Between a drone's body and its skids run four straight legs, each leaning 25° from vertical. Each end sits in a slit socket of 25.06 mm bore, and the sockets' floors are 579.6 mm apart. M4 cross bolts pass through both sockets in the plane of the lean, 22 mm from the lower floor and 31 mm from the upper. The skid's axis lies 18 mm beyond the lower floor, and a clamp for the battery tray grips the leg some 390 mm up. At 43 kg all-up, a leg carries 105 N when standing. A 2 m/s landing gives it 21.5 J, which it shares with foam-clad skids. It must not stay bent. Outdoor use, 400 a year.

Bending decides this part. The worst section is the upper bolt hole, because the bolt lies in the plane of the lean and cuts the most stressed fibres. Standing, and with no help counted from the tray, the moment there is 105 x 239 mm = 25 N m. A 25 x 1.2 mm tube keeps 387 mm³ of section at the hole, so it sees 65 MPa.

6061 would yield at about four times that load. 7075, at some 500 MPa, holds to more than seven, so I take 7075. Whether that is enough at 2 m/s depends on how much the foam absorbs, and needs a drop test.

The tube is sawn to 579.6 mm, so it stands on both socket floors and the bolts only clamp. Two 4.5 mm cross holes are drilled in a jig, in line with each other. The tube is conversion-coated all over, then painted with its ends masked, 34 mm at the lower and 47 mm at the upper, as deep as the sockets: their bores leave 0.03 mm a side, less than a coat of paint. The tray clamp has the same bore, but its slit is wedged open while it slides over the paint.

CAD program (CadQuery, mm):

```python
"""Leg strut."""

import math
import cadquery as cq

CLEAR = {3: 3.4, 4: 4.5, 5: 5.5, 6: 6.2}
LOWER_Z = 587  # underside of the drone's body, above the ground
SKID_Z = 30
STRUT_D = 25
STRUT_WALL = 1.2
SPLAY = 25
LEG_LENGTH = (LOWER_Z - SKID_Z) / math.cos(math.radians(SPLAY))
BRACKET_FLOOR = 17
BRACKET_BOLT = 48
TEE_FLOOR = 18
TEE_BOLT = 40
STRUT_LENGTH = LEG_LENGTH - BRACKET_FLOOR - TEE_FLOOR

STRUT_HOLES = [(0, z - TEE_FLOOR) for z in (TEE_BOLT, LEG_LENGTH - BRACKET_BOLT)]

strut = (
    cq.Workplane("XY")
    .circle(STRUT_D / 2)
    .circle(STRUT_D / 2 - STRUT_WALL)
    .extrude(STRUT_LENGTH)
)
bolts = (
    cq.Workplane("YZ")
    .pushPoints(STRUT_HOLES)
    .circle(CLEAR[4] / 2)
    .extrude(STRUT_D, both=True)
)

result = strut.cut(bolts)
```
